Behind the control cabinet of a rail cart stands an upright wall that carries the cabinet and ties the frame's two girders. Positions are from the centre line and down from the deck's underside; "right" is one fixed side.

- Weld to the deck and to girder faces 605 mm either side.
- The cabinet's back, 740 × 330 mm, lies flat on it, centred 218 mm down. Four M6 screws enter from behind at ±215 mm, 83 and 353 mm down.
- Eight M20 cable glands stick out of that back, 260 and 310 mm right, from 195 to 330 mm down.
- An alarm, 116 mm across, is held by two M6 screws 470 and 510 mm right, 105 mm down.
- Four cords of up to 9 mm pass beside the cabinet, below the alarm, and must not chafe.
- A 49 kN foot, 200 mm wide, may stand on the deck above any point.
- One per cart, 60 a year.

The wall is 15 mm S235, laser cut, 1,210 mm wide and 385 mm deep. That brings its lower edge 2 mm below the cabinet's floor, so the back is supported down to its lower edge.

One window of 100 × 185 mm takes all eight glands, with 25 mm from each gland's centre to the edge. It is the weak place, and its corners are rounded to 15 mm. With the foot right above it, the bending is about 10.3 kN m. If only the 170 mm strip over the window carries that, the stress is 10.3 kN m / 72,250 mm³ = 143 MPa, still well under the yield of mild steel.

The cords share a 40 mm hole, 490 mm out and 235 mm down, sized for a rubber grommet and clear of both cabinet and alarm. All screw holes are plain 6.6 mm, since the threads are in the cabinet and the alarm. They are drilled, being too small to laser cut cleanly in 15 mm plate.

The part in FreeCAD (millimetres):

```python
"""Front bulkhead. x is to the right of the centre line; y runs up, with the deck's underside at y = 555. GLAND_XS alone are counted from the cabinet's front, so there right is negative."""

import FreeCAD as App
import Part
from FreeCAD import Vector

FLANGE_H = 20
DECK_Z = FLANGE_H + 550
GAUGE, RAIL_HEAD = 1435, 51  # standard gauge on 24 kg/m rail
RAIL_Y = (GAUGE + RAIL_HEAD) / 2
SIDES = (-1, 1)
CORNERS = [(sx, sy) for sx in SIDES for sy in SIDES]
CLEAR = {3: 3.4, 4: 4.5, 5: 5.5, 6: 6.6, 8: 9, 10: 11, 12: 13.5, 20: 22}  # ISO 273 clearance holes
PLATE = 15
UNDER_Z = DECK_Z - PLATE
GIRDER_IN = 246  # between a girder's two webs
GIRDER_IN_Y = RAIL_Y - GIRDER_IN / 2 - PLATE
BULKHEAD_Z = 170
SIGNAL_HOLE_D, SIGNAL_HOLE_Y, SIGNAL_HOLE_Z = 40, 490, 320
CAB_Z = 337
CAB_BOLTS = [(sx * 215, sy * 135) for sx, sy in CORNERS]
GLAND_XS = (-260, -310)
GLAND_YS = (23, -22, -67, -112)
GLAND_ROOM = 25
ALARM_AT = 490
ALARM_Z = 450
ALARM_SCREWS = [(side * 20, 0) for side in SIDES]


def hole(x, y, diameter):
    return Part.makeCylinder(diameter / 2, 2 * PLATE, Vector(x, y, -PLATE))


def gland_window():
    width = GLAND_XS[0] - GLAND_XS[1] + 2 * GLAND_ROOM
    height = GLAND_YS[0] - GLAND_YS[-1] + 2 * GLAND_ROOM
    x = -sum(GLAND_XS) / 2
    y = CAB_Z + (GLAND_YS[0] + GLAND_YS[-1]) / 2
    window = Part.makeBox(width, height, 2 * PLATE, Vector(x - width / 2, y - height / 2, -PLATE))
    return window.makeFillet(15, [e for e in window.Edges if e.BoundBox.ZLength > PLATE])


BULKHEAD_HOLES = [(x, CAB_Z + y) for x, y in CAB_BOLTS] + [(ALARM_AT + x, ALARM_Z + y) for x, y in ALARM_SCREWS]

bulkhead = Part.makeBox(2 * GIRDER_IN_Y, UNDER_Z - BULKHEAD_Z, PLATE, Vector(-GIRDER_IN_Y, BULKHEAD_Z, -PLATE / 2))
bulkhead = bulkhead.cut(gland_window())  # the cabinet's glands look through here
bulkhead = bulkhead.cut(hole(SIGNAL_HOLE_Y, SIGNAL_HOLE_Z, SIGNAL_HOLE_D))
for x, y in BULKHEAD_HOLES:
    bulkhead = bulkhead.cut(hole(x, y, CLEAR[6]))

result = bulkhead
Part.show(result)
```
